- Base of a belt-driven traverse in a microplate stacker; it lies on a 1.5 mm sheet floor.
- Datum: the rail's middle, x along the rail, y across, in mm.
- Ball rail: 230 × 15, six M3 screws 40 apart, reaching 6.5 below it.
- Floor: M4 nuts at (−140, 52), (142, 20), (±70, −75); 8 mm drains at (±50, −39), (±50, 26) that must stay open for a 40 ml spill.
- Motor plate, standing on top: M4 threads in its foot at (−147, −55), (−103, −55).
- Idler bracket: M4 screws at (114, −63), (136, −63), reaching 7 deep.
- Home sensor: M2 screws at (130.5, 49), (140.5, 49).
- The carriage's 6 mm pin hangs at (35, 49) in mid-travel, down to 2 above the floor. The bed must stop it 84 either way.
- Loads: 50 N on the carriage, 28 N belt pull.
- 200 a year.

Thin floor sheet cannot keep a ball rail straight or hold its threads, so rail, motor, idler and sensor share one 8 mm aluminium plate, 312 × 148 mm. The rail's screws find 6.5 mm of thread and the idler's 7 mm, and none reaches the floor.

At 200 a year the outline and openings are laser-cut; the holes are then drilled and tapped, and the plate is anodised.

A slot 7 mm wide and 174 mm long takes the carriage's pin. Its ends stop the 6 mm pin after (174 − 6) / 2 = 84 mm each way, so no separate stops are needed.

The plate would cover four floor drains. Two windows, 184 × 48 and 184 × 24 mm, keep them open and save about 0.29 kg. The web left between them is 29 mm wide and carries the 15 mm rail.

The motor plate is screwed on from below. Those two holes are countersunk, because the bed lies flat on the floor.

CAD program (OpenSCAD, mm):

```openscad
// Bed.

$fn = 96;

SENSOR_HOLES = [8, 18];
REACH = 84;
PLATE_T = 8;
BED_SCREWS = [[-140, 52], [142, 20], [-70, -75], [70, -75]];
BED_WINDOW_L = 184;
BED_WINDOWS = [[-39, 48], [26, 24]];          // y and width
X_RAIL_PITCH = 40;
X_RAIL_COUNT = 6;
STOP_PIN = [35, 49];
STOP_D = 6;
BELT_Y = -38;
PULLEY_X = 125;
X_MOTOR_Y = BELT_Y - 21;
IDLER_Y = BELT_Y - 5;
IDLER_SCREWS = [[-11, -20], [11, -20]];
X_MOTOR_FEET = [-22, 22];
eps = 0.01;

function moved(points, x = 0, y = 0) = [for (p = points) p + [x, y]];

function row(xs, y = 0) = [for (x = xs) [x, y]];

function rail_holes(pitch, count) =
    row([for (i = [0 : count - 1]) (i - (count - 1) / 2) * pitch]);

X_MOTOR_SCREWS = moved(row(X_MOTOR_FEET), -PULLEY_X, X_MOTOR_Y + PLATE_T / 2);
IDLER_BOLTS = moved(IDLER_SCREWS, PULLEY_X, IDLER_Y);
X_HOME = [STOP_PIN[0] + REACH + STOP_D / 2 + 0.5, STOP_PIN[1]];

module rounded_rectangle(l, w, r) {
    offset(r = r)
        square([l - 2 * r, w - 2 * r], center = true);
}

module slot(pitch, d) {
    hull()
        for (x = [-pitch / 2, pitch / 2])
            translate([x, 0])
                circle(d = d);
}

// Holes through the plate.
module drill(points, d) {
    for (p = points)
        translate([p[0], p[1], -eps])
            cylinder(d = d, h = PLATE_T + 2 * eps);
}

// Clearance holes, countersunk from below for ISO 10642.
module sink(points, d) {
    drill(points, lookup(d, [[3, 3.4], [4, 4.5], [5, 5.5]]));
    for (p = points)
        translate([p[0], p[1], -eps])
            cylinder(r1 = 1.12 * d + eps, r2 = 0, h = 1.12 * d + eps);
}

module bed() {
    difference() {
        linear_extrude(PLATE_T)
            difference() {
                translate([0, -11])
                    rounded_rectangle(312, 148, 5);
                translate(STOP_PIN)           // the ends of this slot stop the carriage
                    slot(2 * REACH - 1, STOP_D + 1);
                for (window = BED_WINDOWS)
                    translate([0, window[0]])
                        rounded_rectangle(BED_WINDOW_L, window[1], 5);
            }
        drill(BED_SCREWS, 4.5);
        drill(rail_holes(X_RAIL_PITCH, X_RAIL_COUNT), 3);
        drill(IDLER_BOLTS, 4);
        drill(moved(row(SENSOR_HOLES), X_HOME[0], X_HOME[1]), 2);
        sink(X_MOTOR_SCREWS, 4);
    }
}

bed();
```
